This board is the upper tier of a small drinks cart, 3,000 a year. Positions are in mm from its centre, with the handle towards +x.
- A 0.6 mm decorative layer is pressed onto its upper face. No fastening of the legs may show there.
- Four legs meet the underside at (±157, ±157). Each has a flat end 30 mm across and an M8 stud standing 12 mm proud, and brings 6.1 Nm of sway.
- Six guard posts with 12 mm feet stand on the face at (±165, ±190) and (-190, ±165), each held by an M4 screw from below.
- The guards bow out to 249 mm from the centre at mid-side, above flat board.
- Two handle arms stand at (191, ±129). Each has a 17 mm foot and an 11.7 mm shank right through the board, bedded in epoxy and held by an M5 screw from below, and brings 4.4 Nm.
- It carries 10 kg with under 1 mm of sag, indoors, among spilled drinks.
- Outline shaped and moulded, within 600 mm square.

The board must stay flat under a thin face and hold studs that can't come through. I choose 18 mm MDF, routed and drilled after the face is pressed on, then lacquered against spills.

Each side bulges to 273 mm from the centre, so the guards stand over flat board. The hollows beside the bulges have a 65 mm radius, which a large cutter enters. The edge steps in 8 mm, with 5 mm rounds and a 1.5 mm cove.

For the legs, 11 mm holes go 14 mm deep and leave 4 mm of board. They take flanged M8 inserts; a 17 mm spot face, 1 mm deep, sets the flange flush so the leg bears on it. Sway pulls about 470 N, and 12 mm of thread in MDF holds about 1.3 kN.

The handle shanks get 12 mm through holes, so the whole thickness takes their moment at about 7 MPa. The post screws pass through 4.5 mm holes.

CAD program (CadQuery, mm):

```python
"""Top shelf."""

from itertools import pairwise
from math import asin, atan2, cos, dist, sin
import cadquery as cq

BOARD = 18  # MDF, sold with a balancing foil on its underside
VENEER = 0.6  # dyed face veneer, pressed onto the blank before it is routed
PANEL = BOARD + VENEER
CROWN, HOLLOW, TIP = (155, 0, 118), (280, 152, -65), (201.5, 167.5, 14)
EDGE_R, COVE_R, STEP_IN, STEP_DOWN = 5, 1.5, 8, 7  # moulded edge: a quarter round that sweeps into a bullnose
LEG_AT = 157
INSERT_FLANGE_D = 16
INSERT_FLANGE_T = 1
INSERT_HOLE = 11
INSERT_DEPTH = 14
SPOT_D = INSERT_FLANGE_D + 1  # the spot face stops an insert with its flange flush
CLEAR_M4 = 4.5
BRACKET_HOLE = 12
POST_OUT = 190
POST_ALONG = 165
BRACKET_OUT, BRACKET_ALONG = 191, 129
LEGS = [(LEG_AT, LEG_AT), (-LEG_AT, LEG_AT), (-LEG_AT, -LEG_AT), (LEG_AT, -LEG_AT)]
POSTS = [
    (-POST_ALONG, POST_OUT),
    (POST_ALONG, POST_OUT),
    (-POST_OUT, -POST_ALONG),
    (-POST_OUT, POST_ALONG),
    (POST_ALONG, -POST_OUT),
    (-POST_ALONG, -POST_OUT),
]
BRACKETS = [(BRACKET_OUT, -BRACKET_ALONG), (BRACKET_OUT, BRACKET_ALONG)]
TOP_HOLES = {CLEAR_M4: POSTS, BRACKET_HOLE: BRACKETS}


def tangents(arcs):
    """The straight runs (start, end) that link arcs (x, y, radius) like a belt; a positive radius turns left."""
    runs = []
    for (x0, y0, r0), (x1, y1, r1) in pairwise(arcs):
        heading = atan2(y1 - y0, x1 - x0) + asin((r0 - r1) / dist((x0, y0), (x1, y1)))
        right = (sin(heading), -cos(heading))
        runs.append(((x0 + right[0] * r0, y0 + right[1] * r0), (x1 + right[0] * r1, y1 + right[1] * r1)))
    return runs


def belt(workplane, arcs):
    """The closed line along those runs and round the arcs between them."""
    runs = tangents(arcs + arcs[:1])
    line = workplane.moveTo(*runs[0][0])
    for (_, end), (start, _) in pairwise(runs + runs[:1]):
        line = line.lineTo(*end).tangentArcPoint(start, relative=False)
    return line.close()


def shelf_arcs(inset=0):
    """The arcs of a shelf's outline, anticlockwise, so far inside its edge."""
    half = [HOLLOW, TIP]
    arcs = [CROWN, *half, *[(y, x, r) for x, y, r in half[::-1]]]
    for _ in range(3):
        arcs += [(-y, x, r) for x, y, r in arcs[-5:]]
    return [(x, y, r - inset) for x, y, r in arcs]


def shelf(holes):
    """The pressed panel is moulded and drilled as one; its bottom layer is the board, its top layer the veneer."""
    step_z = PANEL - STEP_DOWN
    lower = belt(cq.Workplane("XY"), shelf_arcs()).extrude(step_z).faces("|Z").edges().fillet(EDGE_R)
    upper = belt(cq.Workplane("XY", origin=(0, 0, step_z)), shelf_arcs(STEP_IN)).extrude(STEP_DOWN)
    panel = lower.union(upper).faces(">Z").edges().fillet(EDGE_R)
    ledge = panel.faces("|Z").faces(">Z[1]").val()
    panel = panel.newObject(ledge.innerWires()[0].Edges()).fillet(COVE_R)
    for d, places in holes.items():
        panel = panel.cut(cq.Workplane("XY").pushPoints(places).circle(d / 2).extrude(PANEL))
    return panel.intersect(cq.Workplane("XY").box(600, 600, BOARD, centered=(True, True, False)))


result = (
    shelf(TOP_HOLES)
    .cut(cq.Workplane("XY").pushPoints(LEGS).circle(INSERT_HOLE / 2).extrude(INSERT_DEPTH))
    .cut(cq.Workplane("XY").pushPoints(LEGS).circle(SPOT_D / 2).extrude(INSERT_FLANGE_T))
)
```
